At the end of a robot's wrist, this rotating part carries the welding torch while a 36 mm cable runs through its middle. Behind the tool face, a 70 mm lip seal runs between 12 and 19 mm, a crossed roller bearing of 60 mm bore sits between 21 and 34 mm, and a bevel ring gear with six M3 screws on a 51 mm circle follows; the floor of its 60 mm socket lies at 37 mm, and its rim must clamp the bearing's inner ring through a 0.3 mm shim. In front, the torch's adapter has a 70.02 mm socket, 4 mm deep, and takes seven M4 screws, in the usual flange pattern of eight on a 56 mm circle, and a 4 mm dowel between two of these places; a bonded 42 x 1 mm liner tube comes in from behind to 2 mm short of the face, and a 6 mm gauge key must find zero at the rim, up to 12 mm back. Peaks are 15 N m about the axis and 39 N m across it, on 200 robots a year.

With a 42 mm tube inside and a 60 mm bearing outside, about 9 mm of wall is left, and the ring gear's screws must fit in it. On 51 mm, M3 leaves about 3 mm of metal on either side. Stress is no issue: 39,000 / 16,000 is 2.4 N/mm². I take C45 because the seal's lip and the small threads want steel.

The part is turned from both ends. Its 59.98 mm journal meets a 69.97 mm flange at 21 mm, which is the bearing's shoulder. The journal ends at 36.8 mm, 0.2 mm short of the gear's socket floor, so the screws pull the gear against the bearing ring and not against the shaft.

The same flange rim carries the seal and centres the adapter. The 42.1 mm bore stops 2 mm behind the face at a 40 mm lip, which matches the liner's inside, so the cable meets no step.

A notch 6 mm wide and 12 mm long in the rim takes the gauge key.

The seal comes on over this rim from the front, lip first, and the rim's 0.5 mm chamfer and the notch can fold or cut the lip. A chamfer long enough for the lip, down to 66 mm at 30 degrees, would take 3.4 of the adapter's 4 mm of centring and still leave the notch open. So the seal is greased and fitted over a thin acetal sleeve, 70.1 mm inside and 71 mm outside, which is then drawn off to the front. The sleeve reaches 14 mm behind the face, 2 mm past the notch, and the lip, which runs about 17 mm behind the face, slips off its end on to the plain rim. Its nose bears on the face, tapers to 66 mm in front of it, and is bored 62 mm to clear the dowel. One sleeve serves all the robots, and a new seal in service needs it too.

The model, in FreeCAD:

```python
"""J6 output shaft, the wrist's last. Its tool face lies at z = 100 and the torch towards +Z, so a place 21 mm behind the face is z = 79."""

import math
import FreeCAD as App
import Part
from FreeCAD import Vector

FLANGE = 100
Z = Vector(0, 0, 1)
PITCH = {3: 0.5, 4: 0.7}
TAP_DRILL = {3: 2.5, 4: 3.3}
DRILL_POINT = 0.3


def polar(r, angle):
    return r * math.cos(math.radians(angle)), r * math.sin(math.radians(angle))


def circle_of(pcd, count, first=0):
    return [polar(pcd / 2, first + 360 * k / count) for k in range(count)]


def on_z(z, spots):
    return [Vector(u, v, z) for u, v in spots]


def turned(profile):
    """A body of revolution from its half section: (radius, height)."""
    corners = [Vector(r, 0, z) for r, z in profile]
    face = Part.Face(Part.makePolygon(corners + corners[:1]))
    return face.revolve(Vector(0, 0, 0), Z, 360)


def blind_hole(at, way, d, depth, small, end):
    """A hole of diameter d over a deeper pilot hole; way is 1 for up and -1 for down."""
    edge = [(0, 0), (d / 2, 0), (d / 2, depth), (small / 2, depth), (small / 2, end), (0, end + DRILL_POINT * small)]
    return turned([(r, way * z) for r, z in edge]).translated(at)


def tapped(spots, way, m, depth):
    return [blind_hole(p, way, m, depth, TAP_DRILL[m], depth + 3 * PITCH[m]) for p in spots]


def reamed(spots, way, d, depth):
    return [blind_hole(p, way, d, depth, d - 0.2, depth + 0.6) for p in spots]


def zero_notch(floor, level, depth, long=14):
    """One half of the axis's zero mark: a notch in the rim at +Y, from level down. At zero a 6 mm gauge key lies in both halves."""
    notch = Part.makeBox(6, long, depth, Vector(-3, floor, level - depth))
    corners = [e for e in notch.Edges if e.BoundBox.ZLength > depth / 2 and e.CenterOfMass.y < floor + 1]
    return notch.makeFillet(2.95, corners)


J6_BEARING_SEAT = 66
J6_MARK_LEVEL = 88
EDGE_BREAK = 0.5
LINER_D = 42
LINER_WALL = 1
J6_BEARING_WIDE = 13
FLANGE_D = 70
RING_GEAR_WEB = 44
WRIST_BORE = LINER_D + 0.1
LINER_END = FLANGE - 2
NIP = 0.2  # left open under the ring gear, so that its screws clamp the bearing's inner ring
J6_BEARING_FRONT = J6_BEARING_SEAT + J6_BEARING_WIDE
FLANGE_PCD = 56
FLANGE_HOLES = circle_of(FLANGE_PCD, 8)  # the flange of hollow-wrist welding robots: eight M4 on 56
FLANGE_DOWEL = Vector(*polar(FLANGE_PCD / 2, 112.5), FLANGE)

start = J6_BEARING_SEAT - 3 + NIP
seat_r = 59.98 / 2
rim_r = (FLANGE_D - 0.03) / 2
bore_r = WRIST_BORE / 2
lip_r = LINER_D / 2 - LINER_WALL
lip_break = 0.4 * (bore_r - lip_r)

# The seal is fitted from the front over a tapered sleeve, which covers the rim's chamfer and notch and is then drawn off.
body = turned([
    (seat_r - EDGE_BREAK, start),
    (seat_r, start + EDGE_BREAK),
    (seat_r, J6_BEARING_FRONT),
    (rim_r - EDGE_BREAK, J6_BEARING_FRONT),
    (rim_r, J6_BEARING_FRONT + EDGE_BREAK),
    (rim_r, FLANGE - EDGE_BREAK),
    (rim_r - EDGE_BREAK, FLANGE),
    (lip_r + EDGE_BREAK, FLANGE),
    (lip_r, FLANGE - EDGE_BREAK),
    (lip_r, LINER_END + lip_break),
    (lip_r + lip_break, LINER_END),
    (bore_r, LINER_END),
    (bore_r, start + EDGE_BREAK),
    (bore_r + EDGE_BREAK, start),
])

# M3 x 25 screws hold the ring gear
ring_gear_grip = start - RING_GEAR_WEB
cuts = [zero_notch(32.5, FLANGE, FLANGE - J6_MARK_LEVEL)]
cuts += tapped(on_z(start, circle_of(51, 6)), 1, 3, 25 - ring_gear_grip + 2 * PITCH[3])
cuts += tapped(on_z(FLANGE, FLANGE_HOLES), -1, 4, 9.5)
cuts += reamed([FLANGE_DOWEL], -1, 4, 6)

result = body.cut(cuts)
Part.show(result)
```
